This wheel takes the drive from a small motor's crankshaft up to its speed governor.

- It is fixed on the crankshaft, on a seat 6.03 mm in diameter and 2.5 mm long, against a shoulder of 6.7 mm. From the shoulder there are 3 mm of room along the shaft.
- It drives a steel pinion of 8 leaves, module 0.5, enlarged to 5.2 mm over its tips, at a centre distance of 14 mm. Ratio 6 to 1.
- The shaft turns at up to 90 rpm.
- The governor can be held fast while the spring is fully wound. The wheel then holds 0.10 N m, and must not slip on its shaft.
- Life: 216,000 turns, lightly oiled.
- 1,500 a year.

The ratio and the 8-leaf pinion give 48 teeth. So small a pinion has to be enlarged by half a module to keep its leaves strong, and the wheel's teeth are set in by the same amount. Its tip diameter comes to 24.5 mm.

The worst load comes at standstill, with the governor held: 0.10/0.012 = 8 N on a tooth. A 1.5 mm face carries that at about 30 MPa, so brass will do, and it wears well against steel.

The bore is reamed to 6 mm for a press fit of 0.03 mm on the seat, with the shoulder to press against. A hub of 9.5 mm leaves 1.75 mm of brass round the bore to keep that grip.

Between hub and rim the laser cuts five windows, with spokes 1.8 mm wide, to lighten the wheel. The teeth are hobbed afterwards, with the blank held on its bore.

CAD program (FreeCAD, mm):

```python
"""Second wheel."""

import math
import FreeCAD as App
import Part
from FreeCAD import Vector

UP = Vector(0, 0, 1)


def polar(radius, degrees):
    return Vector(radius * math.cos(math.radians(degrees)), radius * math.sin(math.radians(degrees)), 0)


BACKLASH = 0.05
SECOND = dict(module=0.5, teeth=48, shift=-0.5, tip=24.5)


def gear_outline(gear):
    """Involute teeth, 20 degrees, the first on +x."""
    m, z, shift = gear["module"], gear["teeth"], gear["shift"]
    base, root, tip = m * z / 2 * math.cos(math.radians(20)), m * (z / 2 - 1.25 + shift), gear["tip"] / 2

    def involute(r):
        a = math.acos(min(base / r, 1))
        return math.tan(a) - a

    def half(r):
        return math.degrees((m * (math.pi / 2 + 2 * shift * math.tan(math.radians(20))) - BACKLASH) / (m * z)
                            + involute(m * z / 2) - involute(r))

    low = max(base, root)
    middle = (low + tip) / 2
    edges = []
    for at in (360 * k / z for k in range(z)):
        if low > root:
            edges.append(Part.LineSegment(polar(root, at - half(low)), polar(low, at - half(low))).toShape())
        edges.append(Part.Arc(polar(low, at - half(low)), polar(middle, at - half(middle)), polar(tip, at - half(tip))).toShape())
        edges.append(Part.Arc(polar(tip, at - half(tip)), polar(tip, at), polar(tip, at + half(tip))).toShape())
        edges.append(Part.Arc(polar(tip, at + half(tip)), polar(middle, at + half(middle)), polar(low, at + half(low))).toShape())
        if low > root:
            edges.append(Part.LineSegment(polar(low, at + half(low)), polar(root, at + half(low))).toShape())
        edges.append(Part.Arc(polar(root, at + half(low)), polar(root, at + 180 / z), polar(root, at + 360 / z - half(low))).toShape())
    return Part.Face(Part.Wire(edges))


def crossings(hub, rim, count, spoke, thickness):
    ring = Part.makeCylinder(rim / 2, thickness).cut(Part.makeCylinder(hub / 2, thickness))
    arm = Part.makeBox(rim / 2 + 1, spoke, thickness, Vector(0, -spoke / 2, 0))
    windows = ring.cut([arm.rotated(Vector(0, 0, 0), UP, 360 * k / count) for k in range(count)])
    corners = [e for e in windows.Edges
               if len(e.Vertexes) == 2 and abs(e.Vertexes[0].Z - e.Vertexes[1].Z) > thickness / 2]
    return windows.makeFillet(0.6, corners)


WHEEL_T, SECOND_BORE = 1.5, 6

wheel = gear_outline(SECOND).extrude(UP * WHEEL_T)
wheel = wheel.cut(crossings(9.5, 18.5, 5, 1.8, WHEEL_T))
wheel = wheel.cut(Part.makeCylinder(SECOND_BORE / 2, WHEEL_T))

result = wheel
Part.show(result)
```
